This is one of two upright side members of a palletizer's lifting carriage. The pair holds a sliding apron between them and overhangs a pallet.

Datum: centre of the lifting saddle's screws, eight M12 at x ±50, z ±155 and ±235 mm. From there, in mm (x, z):
- apron track, x -1,045 to 1,635, z -325
- apron drive shaft, 25 in diameter, at -1,105, -420; its gear motor has M8 threads on a 116 square
- chain idler, M16, at 1,770, -420, adjustable 19.5 along x by a plate on M8 screws
- squaring cylinder at 1,015, -265, with guide bushes of 32 diameter 280 to each side
- tip beam, 260 high, x 1,825 to 1,901, z -450 to -190
- sloping tray beam, 260 wide, round 221, -39
- cross tubes, 80 square, at -275, 45 and -695, -520
- two shoes under the apron's chain, at x 641 and 1,477, each on two M6 screws 36 apart at z -436
- apron switch, M18, at -695, -415
- cables and hoses, through grommets in 25 mm holes at -627, -520, at -775, -255 and at 945, -235

Over the pallet, from x 380 on, the member may not reach below z -460. The side carries half of 710 kg. Thirty a year.

Everything on this side of the carriage has to keep its place relative to everything else, so I put it all on one laser-cut plate of 8 mm S235, about 3.1 m long. One cutting program then sets the track, drive, idler, cylinder and saddle holes together.

The outline follows the load. It is 735 mm deep beside the saddle, where the overhang is carried, and tapers to 260 mm at the tip, the height of the beam there. The tail drops lower, to take in the drive shaft and the rear cross tube. Even if half of 710 kg acted a metre out from a 260 mm section, the stress would be 3.5 kNm / 90,000 mm³ = 39 MPa, or 45 MPa through the cylinder's hole.

The thickness comes from the threads: the M8 screws of the idler's plate get one diameter of thread, with no nuts inside the carriage. The idler bolt has a slot 44 mm long. Beams and tubes are welded to the inner face.

The model, in build123d:

```python
"""Rear side plate. The brief's datum, the centre of the saddle's screws, lies at x 215, z 1975 here."""

from build123d import *

CUT = Mode.SUBTRACT
FRONT, REAR = SIDES = (1, -1)
CLEAR = {3: 3.4, 4: 4.5, 5: 5.5, 6: 6.6, 8: 9, 10: 11, 12: 13.5, 14: 15.5, 16: 17.5, 20: 22}  # ISO 273 medium
SENSOR_D = 18
PORT, ROUND_PORT = (150, 50), 25  # cable holes; each has a grommet
RAIL_X = 215
BLOCK_HOLES = (100, 80)
BLOCK_Z = (1780, 2170)
IDLER_SLOT = 44
SIDE_T = 8
KEEL_Z = 1525
BROW_Z = 1785
PEAK_Z = 2260
TAIL_X, TIP_X = -983, 2116
SIDE_OUTLINE = [(TAIL_X, 1423), (-760, 1400), (-380, 1400), (-150, KEEL_Z), (TIP_X, KEEL_Z), (TIP_X, BROW_Z), (1104, BROW_Z), (567, PEAK_Z), (200, PEAK_Z), (TAIL_X, 1609)]
TRACK_Z = 1650
TRACK_SCREWS, TRACK_SCREW_OFF = [590 + 280 * k for k in range(-4, 5)], 11  # off the line of the rollers' thrust buttons
APRON_TRAVEL = 1500
CHEEK_Z = (1578, 1672)
DRIVE_D, APRON_SHAFT_X, APRON_IDLER_X, APRON_CHAIN_Z = 25, -890, 1985, 1555
TAKE_UP_SCREWS = [(x, z) for x in (1863, 1935, 2035) for z in (1570, 1690)]
SHOE_X = (856, 1692)
TRAY_PORT, REAR_PORTS = (385, 1995), [(-412, 1455), (-560, 1720)]  # cable holes: x, z
APRON_ANCHOR_X = 1020
FLAG = 30
APRON_SWITCH = (APRON_ANCHOR_X - APRON_TRAVEL, CHEEK_Z[0] - FLAG / 2 - 3)  # between the chain's runs; it sees the flag when the apron is withdrawn
LAYER_EYE, EYE_PORT, EYE_PORT_D, EYE_SLOT = (770, 1735), 44, 14, (8, 60, 65)  # the slot: width, length, from the eye
SIDE_SCREWS = [(554, 1675), (659, 1675), (684, 1735)]
RAM_X = 1230
RAM_Z = 1710
RAM_HOLES = 38
RAM_PILOT = (35, 20)
GUIDE_PITCH = 560
BUSH = (32, 80)
BUSH_HOLES = 30.4
HOSE_PORT = (-70, 30)  # beside each cylinder: across, up
VALVE_AT = (358, 2200)
WORM_63 = (63, 72, 104, 150, 280, 146, 116, 25)


def grid(width, height, x=0, y=0):
    """The corners of a hole pattern."""
    return [(x + i * width / 2, y + j * height / 2) for i in (-1, 1) for j in (-1, 1)]


def about(size, centre=0):
    return centre - size / 2, centre + size / 2


def holes(d, *centres):
    """Round holes in the open sketch."""
    with Locations(*centres):
        Circle(d / 2, mode=CUT)


def slot(d, length, *centres, rotation=0):
    with Locations(*centres):
        SlotOverall(length, d, rotation=rotation, mode=CUT)


BLOCK_SCREWS = [p for z in BLOCK_Z for p in grid(*BLOCK_HOLES, RAIL_X, z)]


def ram_holes(x, y):
    """For a cylinder and its two guide bushes, in the open sketch."""
    holes(RAM_PILOT[0] + 0.5, (x, y))
    holes(CLEAR[6], *grid(RAM_HOLES, RAM_HOLES, x, y))
    for u in about(GUIDE_PITCH, x):
        holes(BUSH[0] + 0.5, (u, y))
        holes(5, *grid(BUSH_HOLES, BUSH_HOLES, u, y))


side = REAR

with BuildPart() as plate:
    with BuildSketch(Plane.XZ) as outline:
        Polygon(*SIDE_OUTLINE, align=None)
        fillet(outline.vertices(), 10)
        ram_holes(RAM_X, RAM_Z)
        holes(ROUND_PORT, (RAM_X + HOSE_PORT[0], RAM_Z + HOSE_PORT[1]))
        holes(CLEAR[12], *BLOCK_SCREWS)
        holes(CLEAR[6], *((x, TRACK_Z + TRACK_SCREW_OFF * side) for x in TRACK_SCREWS))
        holes(8, *TAKE_UP_SCREWS)
        holes(6, *((u, KEEL_Z + 14) for x in SHOE_X for u in about(36, x)))
        slot(CLEAR[16], IDLER_SLOT, (APRON_IDLER_X, APRON_CHAIN_Z))
        holes(DRIVE_D + 11, (APRON_SHAFT_X, APRON_CHAIN_Z))
        if side == FRONT:
            holes(SENSOR_D, LAYER_EYE)
            holes(EYE_PORT_D, (LAYER_EYE[0] - EYE_PORT, LAYER_EYE[1]))
            slot(*EYE_SLOT[:2], (LAYER_EYE[0] + EYE_SLOT[2], LAYER_EYE[1]))
            holes(5, *SIDE_SCREWS)
            slot(*PORT[::-1], TRAY_PORT)
            holes(6, *((x, VALVE_AT[1]) for x in about(96, VALVE_AT[0])))
        else:
            holes(CLEAR[8], *grid(WORM_63[6], WORM_63[6], APRON_SHAFT_X, APRON_CHAIN_Z))
            holes(ROUND_PORT, *REAR_PORTS)
            holes(SENSOR_D, APRON_SWITCH)
    extrude(amount=SIDE_T / 2, both=True)

result = plate.part
```
